- Holds a folded rotor arm beside the frame of a spraying drone while it travels in a van.
- Datum: the outer face of a frame rail at mid-height; y outward, z up. The rail is a box 50 mm high and 30 mm wide.
- The arm is a 50 mm carbon tube, parallel to the rail, with its axis at y = 63.3, z = 50.
- It swings in level from outside, about a distant upright hinge, and is pushed in and pulled out by hand.
- A second folded tube of the same size lies 100 mm lower, so nothing may reach below z = −25.
- The hinge carries the arm's weight. The clip stops it from swinging out on rough tracks.
- Outdoors, 0 to 40 °C, wet with farm chemicals.
- 800 a year.

The clip has to spring at every use and still stand stiffly off the rail. Glass-filled nylon does both in one moulding, and 800 a year can carry a tool.

The mouth faces outward. The upper jaw is tied to a strut from the foot and stays still, while the 4 mm lower jaw bends. Its barb rises about 5.5 mm in front of the tube. The slope is about 34° on the way in and 40° on the way out, so the arm goes in more easily than it leaves. The pull-out force is still to be tested.

The piece is 28 mm wide. A 2.6 mm web in its middle plane, with two cross ribs, ties foot, strut and jaw. The mould parts through that web, and both sides draft away from it by 0.7°. Two 4.5 mm holes in the foot take M4 screws through the rail; they lie across the mould's draw, so they are drilled after moulding. The foot ends at z = −22, clear of the lower tube.

CAD program (FreeCAD, mm):

```python
"""Arm clip."""

import FreeCAD as App
import Part
from FreeCAD import Vector
from math import radians, tan

BOTH = (1, -1)
X = Vector(1, 0, 0)
Y = Vector(0, 1, 0)
CLEAR = {3: 3.4, 4: 4.5, 5: 5.5, 6: 6.6, 8: 9.0}
DRAFT = 0.7
BOX_W = 30
RAIL_Y = 198
RAIL_OUT = RAIL_Y + BOX_W / 2
KNUCKLE_AT = (348, 282)
ARM_HEADING = 45
ARM_STEP = 50
TUBE_D = 50
HINGE = (-66, 24)
CLIP_W = 28
CLIP_WALL = 4
CLIP_WEB = 2.6
CLIP_SCREWS = (8, -10)
CLIP_LIP = (22, 27)
CLIP_BARB = (10, 17.5, 6.3)  # foot, crest and height: the lower jaw springs, and rises at 40 degrees in front of the tube


def outline(points, x=0, inset=0):
    """A wire at x through corners (y, z) or (y, z, radius), moved inwards by inset."""
    turn = sum(a[0] * b[1] - a[1] * b[0] for a, b in zip(points, [*points[1:], points[0]]))
    points = points if turn > 0 else points[::-1]
    corners = [Vector(x, p[0], p[1]) for p in points]
    runs = []  # start, middle and end of each corner's arc, or the sharp corner alone
    for i, corner in enumerate(corners):
        before = (corner - corners[i - 1]).normalize()
        after = (corners[(i + 1) % len(corners)] - corner).normalize()
        inward = X.cross(before) + X.cross(after)
        cosine = before.dot(after)
        corner = corner + inward * (inset / (1 + cosine))
        if len(points[i]) == 2:
            runs.append([corner])
            continue
        convex = before.cross(after).x > 0
        r = points[i][2] + (-inset if convex else inset)
        half_cos = ((1 + cosine) / 2) ** 0.5
        half_sin = ((1 - cosine) / 2) ** 0.5
        reach = r * half_sin / half_cos
        middle = corner + (after - before).normalize() * (r / half_cos - r)
        runs.append([corner - before * reach, middle, corner + after * reach])
    edges = []
    for i, run in enumerate(runs):
        if len(run) == 3:
            edges.append(Part.Arc(*run).toShape())
        edges.append(Part.LineSegment(run[-1], runs[(i + 1) % len(runs)][0]).toShape())
    return Part.Wire(edges)


def oblong(x0, x1, y0, y1):
    return [(x0, y0), (x1, y0), (x1, y1), (x0, y1)]


def prism(points, length, taper=0):
    """Extrudes an outline from the middle plane along x."""
    if taper:
        return Part.makeLoft([outline(points), outline(points, length, length * tan(radians(taper)))], True, True)
    return Part.Face(outline(points)).extrude(X * length)


ARM_PLAN = App.Placement(Vector(*KNUCKLE_AT, 0), App.Rotation(Vector(0, 0, 1), ARM_HEADING))


def in_plan(x, y):
    """A point of the front left arm, seen from above on the aircraft."""
    return tuple(ARM_PLAN.multVec(Vector(x, y, 0)))[:2]


CLIP_REACH = in_plan(*HINGE)[1] + HINGE[1] - RAIL_OUT
CLIP_RIBS = [(4, 2, 20), (20, 2, 27)]  # height, start and end
CLIP_HOLES = [Part.makeCylinder(CLEAR[4] / 2, CLIP_WALL, Vector(s * CLIP_SCREWS[0], 0, CLIP_SCREWS[1]), Y) for s in BOTH]


def clip_body():
    """A foot, a strut and a round jaw, tied by a thin web and its ribs."""
    r, w, y, z = TUBE_D / 2, CLIP_WALL, CLIP_REACH, ARM_STEP
    flare = lambda top: [(y + 10, top, 10), (y + CLIP_LIP[0] - 2, top + 2, 1)]
    barb = lambda bottom: [(y + CLIP_BARB[0], bottom, 8), (y + CLIP_BARB[1], bottom + CLIP_BARB[2], 3), (y + CLIP_LIP[1], bottom, 0.8)]
    upper = [*flare(z + r + w), *flare(z + r)[::-1], (y - r, z + r, r - 0.5)]
    lower = [(y - r, z - r, r - 0.5), *barb(z - r), *barb(z - r - w)[::-1]]
    strut = lambda u, below: (u, 26 - below + u * (z + r + w - 26) / (y - 15))
    half = prism([(0, -22), strut(0, 0), (*strut(y - 15, 0), 24), *upper, *lower, (y - r - w, z - r - w, r + 2),
                  (y - r - w, z + 6, 20), strut(y - r - 0.6, w), strut(w, w), (w, -22)], CLIP_W / 2, DRAFT)
    web = prism([(1, -21.5), strut(1, 1), strut(y - r - 1, 1), (y - r - 1, z + 2), (y - r - w - 2, z + 2),
                 (y - r - w - 4, 16), (12, -21.5)], CLIP_WEB / 2)
    half = half.fuse(web)
    for level, start, end in CLIP_RIBS:
        half = half.fuse(prism(oblong(start, end, level - 1.2, level + 1.2), CLIP_W / 2 - 1, DRAFT))
    half = half.removeSplitter()
    return half.fuse(half.mirror(Vector(0, 0, 0), X)).removeSplitter()


clip = clip_body()
for hole in CLIP_HOLES:
    clip = clip.cut(hole)

result = clip
Part.show(result)
```
